A trolley of up to 1,084 kg is pushed sideways by hand into a carrier and has to halt where a lock bolt finds its slot. Counted from the inner face of the carrier's steel side member, which is 80 mm high, the trolley's side rail should then stand 46.5 mm away, and the slot allows 7 mm either way. Above the member's underside, the rail spans 20 to 70 mm while the trolley rolls in, and 10 to 60 mm once it is carried. Small trolleys offer 330 mm of free rail between two sleeves, which stand 40 mm out from the rail. Each carrier has two stops, which makes 300 a year.

The stop only has to fill a gap and take a push, so a length of mild steel tube welded to the side member is enough. A standard 45 x 45 x 4 mm section brings the rail to rest 1.5 mm beyond its ideal place, well within the slot's 7 mm.

Set at the member's mid-height, it covers 17.5 to 62.5 mm above the underside. It therefore faces the rail over more than 40 mm of height, both while the trolley rolls in and while it is carried.

At 280 mm long it squares a small trolley up against its rail and still leaves 25 mm to the sleeve at each end. Sleeves that face the side member clear it by 45 - 40 = 5 mm, so the trolley may come in either way round. Both ends are sawn square, with no holes or further work.

CAD program (FreeCAD, mm):

```python
"""Trolley stop, drawn upright: z runs along the tube from one end, and lies level along the side member once welded.

The tube's axis, x = y = 0, then lies 22.5 mm from the member's inner face and 40 mm above its underside.
"""

import FreeCAD as App
import Part
from FreeCAD import Vector

STOP, STOP_L = (45, 45, 4), 280  # meet the trolleys' rails between the sleeves, whichever way round they come


def rounded_bar(w, h, radius, length):
    bar = Part.makeBox(w, h, length, Vector(-w / 2, -h / 2, 0))
    upright = [e for e in bar.Edges if e.BoundBox.ZLength > length / 2]
    return bar.makeFillet(radius, upright)


size = STOP
length = STOP_L

w, h, wall = size
outside = rounded_bar(w, h, 2 * wall, length)
inside = rounded_bar(w - 2 * wall, h - 2 * wall, wall, length)

result = outside.cut(inside)
Part.show(result)
```
